The bonnet closes the top of a valve body, holds the stem packing and carries the actuator's yoke. Heights are from the body's top face.

- Body: 48 mm opening. Round it is a recess 54 mm across and 1.1 mm deep, with a gasket that needs 12 kN.
- A separate clamping plate with a 42.8 mm hole presses down with 30 kN at 15.5 mm.
- Yoke: sits at 44.5 mm; foot 8.5 mm thick with a 36.3 mm hole, held by an M36 × 1.5 nut 6 mm thick.
- Packing for the 8 mm stem: 16 mm outside, 38.1 mm stack with its spring and spacer. An M22 × 1.5 follower seats on the top face and reaches 17 mm in; its thread ends at 12 mm.
- Stem guide: pressed bush, 10 mm outside, 10 mm long.
- At full lift the plug's 16 mm hub reaches 2.4 mm below the datum, and its 40 mm disc 9.4 mm below.
- 49.6 bar; water, glycol, steam.
- 3,000 a year.

Since a separate plate does the clamping, every surface here is round, and I turn the bonnet from 316 bar. Guide, packing bore and outside fits can be cut in line.

A 47.94 mm spigot centres it in the body. The 58.5 mm base lands on metal outside the gasket recess. Pressure lifts it with 4.96 × 2,290 mm² = 11.4 kN; with 12 kN for the gasket, the 30 kN clamp still holds it down.

Above the base, a 55 mm collar takes the plate at 15.5 mm. A 42 mm barrel steps to the 36 mm threaded neck at 44.5 mm, which seats the yoke. The neck ends at 65.5 mm, clear above the yoke's nut.

From that top, 17 mm of follower and 38.1 mm of stack put the packing floor 55.1 mm down. The guide's bore follows directly below. A 1.5 mm taper leads the rings in. Underneath, a 20 mm pocket leaves 2.8 mm over the plug's hub at full lift.

The model, in FreeCAD:

```python
"""Bonnet."""

import FreeCAD as App
import Part
from FreeCAD import Vector

PLAY = 0.06
EDGE = 0.5  # chamfer on turned edges
RELIEF = 3
PAD_TOP = 35.5
THROAT_D = 48
BONNET_SPIGOT = 5
HUB_D = 16
HUB_H = 11
FLANGE_Z = 51
BONNET_D, SHOULDER_D, YOKE_Z = 42, 55, 80
BASE_D, BASE_H, NECK_D, NECK_TOP = 58.5, 5, 36, 101
GUIDE_D, GUIDE_L = 10, 10  # wrapped bush, ISO 3547
BOX_D, GLAND_D, GLAND_DEPTH, GLAND_L, GLAND_NOSE = 16, 22, 15, 12, 5  # packing bore
PACK_SPRING = dict(wire=2, outer=15, active_coils=3, free_length=19, fitted_length=15)
PACK_WASHER_T = 1.6
V_RINGS, V_PITCH, V_RISE, ADAPTER_T, SPACER_L = 3, 2.5, 2, 2, 8
SPACER_Z = NECK_TOP - GLAND_L - GLAND_NOSE - SPACER_L
V_Z = SPACER_Z - ADAPTER_T - V_RISE - V_RINGS * V_PITCH
BOX_FLOOR = V_Z - ADAPTER_T - PACK_WASHER_T - PACK_SPRING["fitted_length"]
GUIDE_Z = BOX_FLOOR - GUIDE_L

# Origin under the base, which lands on the body, metal on metal, and with the spigot shuts the gasket in
spigot, base, collar, barrel, neck = (THROAT_D - PLAY) / 2, BASE_D / 2, SHOULDER_D / 2, BONNET_D / 2, NECK_D / 2
shoulder, seat, top = FLANGE_Z - PAD_TOP, YOKE_Z - PAD_TOP, NECK_TOP - PAD_TOP
profile = [
    (0, -BONNET_SPIGOT), (spigot - EDGE, -BONNET_SPIGOT), (spigot, EDGE - BONNET_SPIGOT), (spigot, 0), (base - EDGE, 0), (base, EDGE),
    (base, BASE_H), (collar, BASE_H + base - collar), (collar, shoulder - EDGE), (collar - EDGE, shoulder), (barrel, shoulder),
    (barrel, seat - 0.2), (barrel - 0.2, seat), (neck, seat), (neck, top - 1), (neck - 1, top), (0, top),
]
outline = Part.makePolygon([Vector(r, 0, z) for r, z in profile + profile[:1]])
bonnet = Part.Face(outline).revolve(Vector(0, 0, 0), Vector(0, 0, 1), 360)

gland_floor = top - GLAND_DEPTH
box_floor = BOX_FLOOR - PAD_TOP
gland_bore = Part.makeCylinder(GLAND_D / 2, GLAND_DEPTH + 1, Vector(0, 0, gland_floor))
box_bore = Part.makeCylinder(BOX_D / 2, top - box_floor + 1, Vector(0, 0, box_floor))
guide_bore = Part.makeCylinder(GUIDE_D / 2, top + BONNET_SPIGOT + 2, Vector(0, 0, -BONNET_SPIGOT - 1))
relief = Part.makeCylinder(GLAND_D / 2 + 0.2, RELIEF, Vector(0, 0, gland_floor))
lead_in = Part.makeCone(BOX_D / 2, BOX_D / 2 + 0.6, 1.5, Vector(0, 0, gland_floor - 1.5))  # lead-in for the rings
hub_room = Part.makeCylinder(HUB_D / 2 + 2, HUB_H, Vector(0, 0, GUIDE_Z - PAD_TOP - HUB_H))  # room for the plug's hub

for tool in (gland_bore, box_bore, guide_bore, relief, lead_in, hub_room):
    bonnet = bonnet.cut(tool)

result = bonnet.removeSplitter()
Part.show(result)
```
